We need a fixed post about which a light arm swings through 60 degrees.

z starts at the front face of a 10 mm aluminium plate. On the post's axis the plate has a 10 mm reamed bore, 4.5 deep, then a 5.5 mm hole for an M5 × 16 screw from behind.

The arm's hub has two flanged bearings of 6 mm bore, their inner rings 8.2 across. They begin at z 16.9 and measure 21.2 over their flanges. A wave washer, 1 mm high when free, preloads them with 15 N when pressed to 0.5 mm under a cap, held by an M3 screw that must seat the cap on the post.

Two sliding rods pass the post between z 11.5 and 16.5, their near sides 9.5 from its axis.

A fitter's hand may pull the arm outward with 50 N, 40 mm from the axis. Quantity: 800 a year.

The hand's pull is the worst load: 50 × 40 = 2 N m. At the foot of the journal, 5.98 mm at its thinnest, that gives 2,000/(π × 5.98³/32) = 95 MPa. Quenched and tempered 42CrMo4 leaves a wide margin against a knock. The post is turned and nickel plated.

Its base is 18 mm across, the widest round size that still leaves the rods 0.5 mm each side, and gives a broad seat on the plate. A 9.97 mm spigot, 4 long, centres it in the bore, and an M5 thread from below clamps it.

Above the base an 8 mm collar ends at z 16.9, so it touches only the bearing's inner ring. The journal is 21.7 long, 0.5 more than the bearings. The cap therefore seats on its tip while the wave washer sets the preload. For that the inner rings must slide, and a journal of 6.00 would be up to 0.008 too thick: the bearings' bores run from 5.992 to 6.000. The journal is therefore 5.985 ± 0.005 in diameter, measured over the nickel, which leaves the rings 0.002 to 0.020 of play. The tip has an M3 thread, 7 deep.

The model, in CadQuery:

```python
"""Pivot post."""

import cadquery as cq

PITCH = {2: 0.4, 3: 0.5, 4: 0.7, 5: 0.8}
BEARING_BORE = 6
FLANGE_T = 1.1
END_THREAD = 7  # depth of the M3 in the post's tip
HUB_L = 19  # between the two bearings' flanges
WAVE_FIT = 0.5  # the cap seats on the journal's tip, and only a wave washer of this fitted height loads the bearings
JOURNAL_L = HUB_L + 2 * FLANGE_T + WAVE_FIT
POST_D, POST_H, POST_SPIGOT, POST_SINK, POST_THREAD = 18, 16, 10, 4, 11.5
EYE_W = 18


def tap(body, face, d, depth):
    """A blind thread, with the core hole that the tap needs under it."""
    return body.faces(face).workplane(origin=(0, 0, 0)).cboreHole(d - PITCH[d], d, depth, depth + 1.5 * PITCH[d] + 0.15)


def turn(profile):
    """Revolves (diameter, z) about z."""
    return cq.Workplane("XZ").polyline([(d / 2, z) for d, z in profile]).close().revolve(360, (0, 0, 0), (0, 1, 0))


shoulder, spigot = EYE_W - FLANGE_T, POST_SPIGOT - 0.03
journal = BEARING_BORE - 0.015  # 5.980 to 5.990 over the nickel, so that the bearings' inner rings slide
tip = shoulder + JOURNAL_L
post = turn([(0, -POST_SINK), (spigot - 0.6, -POST_SINK), (spigot, 0.3 - POST_SINK), (spigot, 0), (POST_D, 0), (POST_D, POST_H - 0.5), (POST_D - 1, POST_H), (8, POST_H), (8, shoulder),
             (journal, shoulder), (journal, tip - 0.3), (journal - 0.6, tip), (0, tip)])
post = tap(post, ">Z", 3, END_THREAD)
post = tap(post, "<Z", 5, POST_THREAD)

result = post
```
